All cables from a robot's control cabinet plug into one plate at the back of its cast base. Design that plate.

Measured from the centre of the base's window:

- The window is 270 mm wide and 240 mm high, with 30 mm corners. A rubber gasket 2 mm thick seals round it against spray. IP65 holds for the sockets and their plugs only, as the base is open above, round the harness.
- M6 threads in the base lie at (±152, ±70) and (±80, ±137) mm.
- An earth screw with a 15 mm washer sits on the base at (180, 60) and must stay free.
- The plate holds eight electrical sockets and one air coupling. All have an M20×1.5 thread 12 mm long, and a hexagon 30 mm across flats outside.
- The cable plugs are 38 mm in diameter and are turned by hand.
- Six of the sockets feed 400 V motors, and the cables' screens are earthed at the plate. So the plate must be bonded to the base, which the earth screw earths.
- Fitters pull on the cables, and take the plate off to reach the harness.

Nine equal threads suit a 3 × 3 grid. I space them 90 mm across and 75 mm up, so that even the closer plugs leave 37 mm between them for fingers.

The plate is 336 × 304 mm with 30 mm corners. It overlaps the window by 32 to 33 mm all round, which gives the gasket a broad land outside and inside the eight 6.6 mm screw holes. Its edge stops 4.5 mm short of the earth screw's washer.

It is laser-cut from 4 mm S235. The M20×1.5 threads are tapped directly in the plate, with 2.7 turns in its thickness, so the sockets need no nuts behind it and the plate comes away with them as one unit. The edges are brushed by 0.25 mm, because the plate is handled at every service, and it is painted against rust, with the nine threads plugged so that the sockets' shells touch bare steel.

Paint and rubber part the plate from the base. With plain screws in thread lock nothing would surely earth it, and a fault in a motor's socket could make it live. So two of its M6 screws go in without thread lock, each with a 6.4 mm serrated lock washer under its head, whose teeth cut through the paint. The bond runs on through the screws into the base, so I ask the base's designer to have its M6 threads plugged for painting too. Fitters who take the plate off put both washers back before the power returns.

The part in FreeCAD (millimetres):

```python
"""Connector panel."""

import FreeCAD as App
import Part
from FreeCAD import Vector

BRUSHED = 0.25
CLEAR = {3: 3.4, 4: 4.5, 5: 5.8, 6: 6.6, 8: 9, 10: 11, 12: 13.5, 16: 17.5, 20: 22, 24: 26}


def grid(xs, ys):
    return [(x, y) for y in ys for x in xs]


def oblong(x0, x1, y0, y1, radius, height):
    """A plate with rounded corners, standing on the XY plane."""
    box = Part.makeBox(x1 - x0, y1 - y0, height, Vector(x0, y0, 0))
    corners = [e for e in box.Edges if abs(e.CenterOfMass.z - height / 2) < 0.01]
    return box.makeFillet(radius, corners)


def holes(spots, d, depth, top):
    """Round holes, drilled down from the height top."""
    return [Part.makeCylinder(d / 2, depth + 0.5, Vector(x, y, top - depth)) for x, y in spots]


PANEL_HOLES = grid((-152, 152), (-70, 70)) + grid((-80, 80), (-137, 137))  # M6 in the base; two of the screws go in dry, with serrated lock washers, and earth the plate
PANEL = 4
SOCKET_HOLES = grid((-90, 0, 90), (-75, 0, 75))  # M20 x 1.5, plugged for painting

part = oblong(-168, 168, -152, 152, 30, PANEL)

# Chamfers the outlines of the plate's lower and upper face
outlines = [e for e in part.Edges if abs(e.CenterOfMass.z - PANEL / 2) > PANEL / 2 - 0.01]
part = part.makeChamfer(BRUSHED, outlines)

part = part.cut(holes(PANEL_HOLES, CLEAR[6], PANEL + 1, PANEL) + holes(SOCKET_HOLES, 20, PANEL + 3, PANEL))

result = part
Part.show(result)
```
